A servo motor's stator is a ring of twelve separately wound teeth, 34.2 mm in the bore and 55 mm outside, each a stack of 0.35 mm sheets locked by half-sheared studs of 1 mm diameter and 0.2 mm height, on the tooth's centre line at 20.6 and 23 mm from the axis. Needed is the sheet that ends each stack, 360,000 a year: it must take its neighbour's studs, offer none to the next stack in the die, and lie flat under an insulator whose 1.1 mm pegs enter at 18.4 and 25.2 mm. Neighbouring teeth must join into the ring without screws, and a 2.5 mm clocking pin, its tip 26.7 mm from the axis, must slide past the rim as the ring enters its housing.

The end sheet carries flux like the others, so it is the same 0.35 mm electrical steel and leaves the same progressive die. Only one station differs: it pierces 1 mm holes where the other sheets get studs. The neighbour's studs press into these, nothing stands out, and the next stack comes away.

The tooth is 5 mm wide and widens to a 7.4 mm shoe, which leaves a slot mouth of about 1.5 mm. The yoke is 3.3 mm deep beside the rim's notch and 2.4 mm under it and at the joints, about half the tooth's width, because the tooth's flux divides there.

A round tongue of 1.2 mm sits 0.4 mm past one joint, so its neck is narrower than its head. It hooks into a socket 0.04 mm larger on the next tooth. The radii at the tongue's root and the socket's mouth are both 0.1 mm, so the mouth is 1.11 mm wide and holds the 1.2 mm head by 0.045 mm a side. Radii of 0.2 mm, as in the slot's corners, would open the mouth to 1.19 mm and leave only 0.005 mm a side, and the ring could come apart before it is in its housing. The stack's other sheets must hook alike, so the same 0.1 mm is asked of their designer before the die is made: with 0.2 mm radii their tongues' necks would be 1.15 mm wide, and would jam in this sheet's 1.11 mm mouth as the teeth are slid together. Peg holes are 1.2 mm. A notch 2.7 mm wide and 0.9 mm deep in the rim clears the pin's tip by 0.1 mm and also gives the winder's chuck a grip.

The model, in build123d:

```python
"""Stator end lamination."""

import math
from build123d import *

TEETH = 12
SHEET = 0.35
INTERLOCK = (1, 0.2)  # half-sheared stud that locks a sheet into the next: diameter and height
INTERLOCK_FIT = 0.01
STATOR_INTERLOCKS = [(20.6, 0), (23, 0)]
STATOR_D = 55
STATOR_BORE = 34.2
TOOTH_W = 5
SHOE_W = 7.4
SHOE_SLOPE = 20
SLOT_IN = 18.2  # axis to the shoe's root
SLOT_OUT = 24.2  # axis to the yoke
TONGUE_D = 1.2  # hooks a tooth to the next
TONGUE_AT = (26.3, 0.4)  # from the axis, and past the joint, which gives it a neck
TONGUE_PLAY = 0.04
TONGUE_R = 0.1  # at its root and at the socket's mouth; larger ones would let the head slip out
NOTCH = (2.7, 0.9)  # for the winder's chuck and the clocking pin: width and depth
PEG_D = 1.2  # seats of the insulators' pegs
PEGS = [(18.4, 0), (25.2, 0)]
PUNCH_R = 0.2
ABOVE = (Align.CENTER, Align.CENTER, Align.MIN)


def tan(angle):
    return math.tan(math.radians(angle))


def tooth_outline():
    """One of the twelve segments, along +x from the motor's axis."""
    half = 180 / TEETH
    tip = SLOT_IN - (SHOE_W - TOOTH_W) / 2 * tan(SHOE_SLOPE)
    side = [(0, SHOE_W / 2), (tip, SHOE_W / 2), (SLOT_IN, TOOTH_W / 2), (SLOT_OUT, TOOTH_W / 2), (SLOT_OUT, SLOT_OUT * tan(half)), (STATOR_D, STATOR_D * tan(half))]
    with BuildSketch() as tooth:
        Polygon(*[(x, -y) for x, y in side], *side[::-1], align=None)
        fillet(tooth.vertices().filter_by(lambda v: abs(abs(v.Y) - TOOTH_W / 2) < 0.01), PUNCH_R)
        Circle(STATOR_D / 2, mode=Mode.INTERSECT)
        Circle(STATOR_BORE / 2, mode=Mode.SUBTRACT)
        with PolarLocations(TONGUE_AT[0], 1, half):
            with Locations((0, TONGUE_AT[1])):
                Circle(TONGUE_D / 2)
        with PolarLocations(TONGUE_AT[0], 1, -half):
            with Locations((0, TONGUE_AT[1])):
                Circle((TONGUE_D + TONGUE_PLAY) / 2, mode=Mode.SUBTRACT)
        fillet(tooth.vertices().filter_by(lambda v: abs(math.hypot(v.X, v.Y) - TONGUE_AT[0]) < TONGUE_D / 2 and abs(abs(v.Y) - v.X * tan(half)) < 0.01), TONGUE_R)
        with Locations((STATOR_D / 2, 0)):
            RectangleRounded(2 * NOTCH[1], NOTCH[0], PUNCH_R, mode=Mode.SUBTRACT)
        with Locations(*PEGS):
            Circle(PEG_D / 2, mode=Mode.SUBTRACT)
    return tooth.sketch


outline = tooth_outline()
interlocks = STATOR_INTERLOCKS
end = True

d, high = INTERLOCK
with BuildPart() as sheet:
    extrude(outline, amount=SHEET)
    with Locations(*interlocks):
        if not end:
            Cylinder((d + INTERLOCK_FIT) / 2, SHEET + high, align=ABOVE)
        Cylinder(d / 2, SHEET if end else high, align=ABOVE, mode=Mode.SUBTRACT)

result = sheet.part
```
